A spring can on a robot tilts between two ears, on one pin at each side. Design the pin. Positions run inward from the ear's outer face.
- Ear: iron, 30 thick, bore of 50. Its outer face is flat to 112 across and free for fixing.
- Can: its boss face starts 34 in and holds a sealed needle bearing for a 35 shaft, 18 wide, flush with that face. Behind the bearing the hole runs 2 deeper, 38 across, and is closed.
- The pins also keep the can central, with a few tenths of end play.
- Load: 22.5 kN of spring pull, shared by the two pins. The can tilts up to 18° each way as the arm moves.
- The bearing must take grease from outside without dismantling.
- Two per robot, 2,000 a year. Goes in from outside.

Needles run straight on the pin, so it needs a hard, ground surface: 16MnCr5, turned, case-hardened and ground. The journal is 34.97 across and 18 long. Each pin carries 11.25 kN about 9 from the journal's root: 101 N m, or 24 MPa.

The part in the ear is 49.96 across and runs 33.8 in. Its shoulder stops 0.2 short of the can's boss, and the two shoulders keep the can central.

A cap of 108 by 8 lies on the ear, with six M6 screws on a 90 circle. Their heads are sunk 4 into the cap, which leaves 4 of metal under them.

A boss of 56 on the cap takes a grease nipple from the side. From there a 5 mm hole leads to the axis, and an 8 mm hole runs down to the pin's inner end, so grease comes out behind the needles and works through them.

CAD program (build123d, mm):

```python
"""Trunnion pin. z = 0 is the ear's outer face, and inward is -z.

The faces of the can's boss and of the ear are given as 160 and 194 from the can's middle.
"""

import math
from collections import namedtuple
from build123d import *

Ring = namedtuple("Ring", "m circle count start", defaults=[0])
Bearing = namedtuple("Bearing", "bore outside width")
LEAD = 0.5
PLAY = 0.04
SLIP = 0.03
PITCH = {3: 0.5, 4: 0.7, 5: 0.8, 6: 1, 8: 1.25, 10: 1.5, 12: 1.75, 16: 2, 20: 2.5, 24: 3}
CLEARANCE = {3: 3.4, 4: 4.5, 5: 5.5, 6: 6.6, 8: 9, 10: 11, 12: 13.5, 16: 17.5}
SCREW_HEAD = {3: 5.5, 4: 7, 5: 8.5, 6: 10, 8: 13, 10: 16, 12: 18, 16: 24}  # ISO 4762
WASHER_SEAT = {8: 15.5, 10: 21, 12: 25}
NEEDLES = Bearing(35, 42, 18)
CAN_BOSS = (90, 160)
EAR_OUTSIDE = 194
TRUNNION_CAP, TRUNNION_BOSS, TRUNNION_SCREWS = (108, 8), (56, 22), Ring(6, 90, 6)
PASSAGE = 8
WAYS = {"+X": (1, 0, 0), "-X": (-1, 0, 0), "+Y": (0, 1, 0), "-Y": (0, -1, 0), "+Z": (0, 0, 1), "-Z": (0, 0, -1)}


def polar(radius, angle, about=(0, 0)):
    return about[0] + radius * math.cos(math.radians(angle)), about[1] + radius * math.sin(math.radians(angle))


def around(ring, about=(0, 0), turn=0):
    """The places of a ring of screws."""
    return [polar(ring.circle / 2, ring.start + turn + 360 * k / ring.count, about) for k in range(ring.count)]


def point(axis, level, at):
    """A point at that level of an axis; at holds its other two coordinates, in the order x, y, z."""
    k = "XYZ".index(axis)
    return Vector(*at[:k], level, *at[k:2])


def on(way, level, points=((0, 0),)):
    """Frames on a face that looks along way; their z points out of it."""
    across = (0, 1, 0) if way[1] == "X" else (1, 0, 0)
    return [Location(Plane(point(way[1], level, p), x_dir=across, z_dir=WAYS[way])) for p in points]


def tangents(circles):
    """For each circle of an outline: where the belt meets it, the middle of its arc, and where the belt leaves it."""
    normals = []
    for (u0, v0, r0), (u1, v1, r1) in zip(circles, circles[1:] + circles[:1]):
        normals.append(math.degrees(math.atan2(v1 - v0, u1 - u0) - math.acos((r0 - r1) / math.hypot(u1 - u0, v1 - v0))))
    arcs = []
    for k, (u, v, r) in enumerate(circles):
        sweep = (normals[k] - normals[k - 1]) % 360 - (360 if r < 0 else 0)
        arcs.append([polar(r, normals[k - 1] + sweep * share, (u, v)) for share in (0, 0.5, 1)])
    return arcs


def sketch(axis, level, outline):
    """A face across an axis, from one circle, a belt round several, or plain corners."""
    if len(outline) == 1:
        return Face(Wire.make_circle(outline[0][2], Plane(on("+" + axis, level, outline)[0])))
    if len(outline[0]) == 2:
        return Face(Wire.make_polygon([point(axis, level, p) for p in outline]))
    arcs = [[point(axis, level, p) for p in arc] for arc in tangents(outline)]
    with BuildLine() as belt:
        for arc, following in zip(arcs, arcs[1:] + arcs[:1]):
            ThreePointArc(*arc)
            Line(arc[2], following[0])
    return Face(belt.wire())


def revolved(profile):
    """A body of revolution about z from its corners (radius, z)."""
    with BuildPart() as body:
        revolve(sketch("Y", 0, profile), Axis.Z)
    return body.part


def contour(steps, side=1, lead=LEAD):
    """The corners (radius, z) of turned steps, outside (1) or inside (-1), with a chamfer on each exposed edge."""
    corners = []
    for k, (d, start, end) in enumerate(steps):
        first = lead and (k == 0 or side * (d - steps[k - 1][0]) > 4 * lead)
        last = lead and (k == len(steps) - 1 or side * (d - steps[k + 1][0]) > 4 * lead)
        corners += [(d / 2 - side * lead, start), (d / 2, start + lead)] if first else [(d / 2, start)]
        corners += [(d / 2, end - lead), (d / 2 - side * lead, end)] if last else [(d / 2, end)]
    return corners


def turned(outside, inside=0, lead=LEAD):
    """A turned body; inside is a list of steps or one bore."""
    start, end = outside[0][1], outside[-1][2]
    steps = inside if isinstance(inside, list) else [(inside, start, end)]
    return revolved(contour(outside, 1, lead) + contour(steps, -1, lead if inside else 0)[::-1])


def put(shape, places, mode=Mode.ADD):
    add([shape.moved(place) for place in places], mode=mode)


def bore(places, d, depth, lead=0, above=0):
    """Flat-bottomed holes, with a lead-in at the face, or cleared for some way above it."""
    mouth = [(d / 2, -lead), (d / 2 + lead, 0), (0, 0)] if lead else [(d / 2, above), (0, above)]
    put(revolved([(0, -depth), (d / 2, -depth), *mouth]), places, Mode.SUBTRACT)


def tap(places, m, depth):
    """Blind tapped holes: the thread, and the core hole two pitches deeper."""
    put(turned([(round(m - PITCH[m] + 0.01, 1), -depth - 2 * PITCH[m], -depth), (m, -depth, 0)], lead=0), places, Mode.SUBTRACT)


def counterbore(places, m, grip, above, washer=False):
    """Holes for cap screws whose heads or washers bear at these places."""
    put(turned([(CLEARANCE[m], -grip, 0), (WASHER_SEAT[m] if washer else round(SCREW_HEAD[m] + 1.6), 0, above)], lead=0), places, Mode.SUBTRACT)


PIN_SHOULDER = CAN_BOSS[1] + 0.2 - EAR_OUTSIDE
TRUNNION_PIN = [(NEEDLES.bore - SLIP, PIN_SHOULDER - NEEDLES.width, PIN_SHOULDER), (50 - PLAY, PIN_SHOULDER, 0), (TRUNNION_CAP[0], 0, TRUNNION_CAP[1]),
                (TRUNNION_BOSS[0], TRUNNION_CAP[1], TRUNNION_BOSS[1])]
NIPPLE_HIGH = (TRUNNION_CAP[1] + TRUNNION_BOSS[1]) / 2
NIPPLE_SEAT = on("-Y", -TRUNNION_BOSS[0] / 2, [(0, NIPPLE_HIGH)])

with BuildPart() as pin:
    add(turned(TRUNNION_PIN))
    counterbore(on("+Z", 4, around(TRUNNION_SCREWS)), 6, 4, 7)
    # Grease goes from the nipple to the pin's end, and out through the needles.
    tap(NIPPLE_SEAT, 6, 8)
    bore(NIPPLE_SEAT, 5, TRUNNION_BOSS[0] / 2)
    bore(on("-Z", TRUNNION_PIN[0][1]), PASSAGE, NIPPLE_HIGH + 3 - TRUNNION_PIN[0][1])

result = pin.part
```
